A 0.9 kg valve terminal has to ride on a robot's gripper. It is 116 mm high, 100 mm wide and 52 mm deep, and has four M5 threads in its back, 88 mm apart in height and 60 mm across. Its back stands upright, 192 mm from the tool's axis; its centre is 95 mm to the side and 156 mm above the gripper's frame plate, and hoses leave from its underside. The frame ends 190 mm from the axis and has two M8 threads, 162 mm from the axis and 56 mm apart, 67 and 123 mm to the same side as the terminal. From 148 mm above the frame upward, a drum of 180 mm radius turns about the same axis and must not be touched. Moves reach about 15 m/s². The yearly need is 200.

The terminal must hang outside the drum yet be held by the frame inside it. One bend does that: a foot on the frame and an upright leg at its edge, with the valves on the outer side.

I use 4 mm S235, laser-cut and bent once, 90 mm wide. The leg's inner face is 188 mm from the axis and its nearest edge 50 mm to the side, so it passes the drum at about 194 mm, with some 14 mm to spare. The M5 heads lie on that side and still clear it.

The leg is 212 mm high, 12 mm above the upper screws. It leaves 98 mm under the terminal for the hoses. At 15 m/s² the valves put 0.9 × 15 × 0.156 = 2.1 N m on the bend, or 9 MPa, so no gusset is needed.

The foot is 46 mm long. Its holes lie 30 mm from the leg's outer face, well clear of the bend, whose inner radius is 6 mm.

CAD program (CadQuery, mm):

```python
"""Valve bracket. z runs up the tool's axis, and z = 0 lies 134 above the frame plate."""

import cadquery as cq

CLEAR = {3: 3.4, 4: 4.5, 5: 5.5, 6: 6.6, 8: 9, 10: 11, 12: 13.5, 16: 17.5, 20: 22}  # clearance holes

SPOOL_H = 134
VALVE_Y = -95
VALVE_Z = 22
BRACKET_X, BRACKET_W, BRACKET_T = -192, 90, 4

BRACKET_SCREWS = [(BRACKET_X + 30, VALVE_Y + y) for y in (-28, 28)]
VALVE_SCREWS = [(y, z) for y in (-30, 30) for z in (-44, 44)]
VALVE_FACE = cq.Workplane("YZ", origin=(BRACKET_X, VALVE_Y, VALVE_Z))


def angle_section(workplane, t, foot, leg):
    """A sheet bent to a right angle with an inner radius of 1.5 t; the outer corner is the origin, the foot runs along +x and the leg along +y."""
    return (
        workplane.moveTo(2.5 * t, 0)
        .lineTo(foot, 0)
        .lineTo(foot, t)
        .lineTo(2.5 * t, t)
        .radiusArc((t, 2.5 * t), 1.5 * t)
        .lineTo(t, leg)
        .lineTo(0, leg)
        .lineTo(0, 2.5 * t)
        .tangentArcPoint((2.5 * t, 0), relative=False)
        .close()
    ) if False else (
        workplane.moveTo(2.5 * t, 0)
        .lineTo(foot, 0)
        .lineTo(foot, t)
        .lineTo(2.5 * t, t)
        .tangentArcPoint((t, 2.5 * t), relative=False)
        .lineTo(t, leg)
        .lineTo(0, leg)
        .lineTo(0, 2.5 * t)
        .tangentArcPoint((2.5 * t, 0), relative=False)
        .close()
    )


BRACKET_FOOT, BRACKET_H = 46, SPOOL_H + VALVE_Z + 56


def make_valve_bracket():
    section_plane = cq.Workplane("XZ", origin=(BRACKET_X, VALVE_Y + BRACKET_W / 2, -SPOOL_H))
    bracket = angle_section(section_plane, BRACKET_T, BRACKET_FOOT, BRACKET_H).extrude(BRACKET_W)
    bracket_holes = (
        cq.Workplane("XY", origin=(0, 0, -SPOOL_H))
        .pushPoints(BRACKET_SCREWS)
        .circle(CLEAR[8] / 2)
        .extrude(BRACKET_T)
    )
    valve_holes = VALVE_FACE.pushPoints(VALVE_SCREWS).circle(CLEAR[5] / 2).extrude(BRACKET_T)
    return bracket.cut(bracket_holes).cut(valve_holes)


result = make_valve_bracket()
```
